Each leg of a shower stool ends in this part, which must grip a wet tray without marking it. From the point where the leg's axis meets the floor, the 28 mm tube leans 12° and ends 10 mm up its axis, standing on a steel washer 28 mm across and 2 mm thick with a 6 mm hole. On the side facing the stool's centre, the tube's end has a notch 5.4 mm wide at the edge and 6.7 mm high; inside the tube 6.5 mm of height is free, and outside a locking hole starts 51 mm up the axis. The load is 520 N downwards, water inside the tube has to get out, and the part must stay on when the stool is lifted. Yearly need: 240,000.

EPDM rubber grips, withstands hot water and soap, and stretches. The 27 mm socket therefore holds a 28 mm tube without glue. It is compression moulded, with the core drawn along the socket.

The socket leans 12° while the 57 mm flange lies flat on the floor. That works at one turn only, so a key 5 mm wide and high enters the tube's notch. The key also keeps the washer in, and stays below the 6.5 mm limit.

The sole has three rings 1.5 mm high, cut by four gutters. About 820 mm² touches the floor, so 520 N presses with 0.6 MPa. A 4 mm hole below the washer drains the tube into the gutters.

The socket's top is 37 mm up the axis, clear of the locking hole, and its mouth has a 1 mm chamfer for the tube.

The model, in CadQuery:

```python
"""Foot. The socket stands along z like the leg; the flange leans, so that it lies flat on the floor."""

import math
import cadquery as cq

SPLAY = 12
FLANGE_D, FLANGE_H, FLANGE_R, WAIST_D, WAIST_H, WAIST_SLOPE = 57, 8, 1.5, 37.5, 3.5, 30
FOOT_TOP_S, FOOT_TOP_D, FOOT_TAPER = 37, 34, 5
SOCKET_S, SOCKET_D, SOCKET_LEAD = 8, 27, 1  # stretches over a 28 mm tube
KEY_W = 5
KEY_H = 5
KEY_DEPTH = 3
TREAD_DS, TREAD_W, TREAD_H, TREAD_DRAFT = (18, 30, 42), 3.5, 1.5, 20  # rings on the sole
WEEP_D, GUTTER_W = 4, 4  # the leg drains through the sole, and out along the floor by four gutters
DISC_T = 2
LEG_S = SOCKET_S + DISC_T

waist = cq.Workplane(
    obj=cq.Solid.makeCone(
        WAIST_D / 2 + WAIST_H * math.tan(math.radians(WAIST_SLOPE)), WAIST_D / 2, WAIST_H
    )
).translate(((FLANGE_H + WAIST_H) * math.tan(math.radians(SPLAY)), 0, FLANGE_H))
flange = (
    cq.Workplane("XY", origin=(0, 0, TREAD_H))
    .circle(FLANGE_D / 2)
    .extrude(FLANGE_H - TREAD_H)
    .edges("%CIRCLE")
    .fillet(FLANGE_R)
    .union(waist)
)
flange = (
    flange.faces("+Z")
    .faces("<Z")
    .edges(cq.selectors.RadiusNthSelector(0))
    .fillet(WAIST_H)
)

# The rings widen towards the flange, and the gutters narrow
spread = TREAD_H * math.tan(math.radians(TREAD_DRAFT))
treads = cq.Workplane("XZ")
for ring in TREAD_DS:
    inner, outer = (ring - TREAD_W) / 2, (ring + TREAD_W) / 2
    treads = treads.polyline(
        [(inner, 0), (outer, 0), (outer + spread, TREAD_H), (inner - spread, TREAD_H)]
    ).close()
treads = treads.revolve(360, (0, 0, 0), (0, 1, 0))
for length, width in ((FLANGE_D, GUTTER_W), (GUTTER_W, FLANGE_D)):
    treads = treads.cut(
        cq.Workplane("XY").rect(length, width).extrude(TREAD_H, taper=TREAD_DRAFT)
    )
flange = flange.union(treads.rotate((0, 0, 0), (0, 0, 1), 45))

above_waist = (
    cq.Workplane("XY", origin=(0, 0, FLANGE_H + WAIST_H))
    .rect(FLANGE_D, FLANGE_D)
    .extrude(FOOT_TOP_S)
    .rotate((0, 0, 0), (0, 1, 0), -SPLAY)
)
foot = (
    cq.Workplane(
        obj=cq.Solid.makeCone(
            FOOT_TOP_D / 2 + FOOT_TOP_S * math.tan(math.radians(FOOT_TAPER)),
            FOOT_TOP_D / 2,
            FOOT_TOP_S,
        )
    )
    .intersect(above_waist)
    .faces("%PLANE")
    .edges()
    .fillet(FLANGE_R / 2)
    .union(flange.rotate((0, 0, 0), (0, 1, 0), -SPLAY))
)

socket = cq.Workplane("XY", origin=(0, 0, SOCKET_S)).circle(SOCKET_D / 2).extrude(FOOT_TOP_S)
weep = (
    cq.Workplane("XY", origin=(0, 0, SOCKET_S))
    .circle(WEEP_D / 2)
    .extrude(FOOT_TOP_S / 2, both=True)
)
foot = foot.cut(socket).cut(weep)
foot = foot.faces(">Z").edges(cq.selectors.RadiusNthSelector(0)).chamfer(SOCKET_LEAD)

# The key, which also keeps the washer in
key = cq.Workplane("XY", origin=(SOCKET_D / 2, 0, LEG_S)).box(
    2 * KEY_DEPTH, KEY_W, KEY_H, centered=(True, True, False)
)

result = foot.union(key)
```
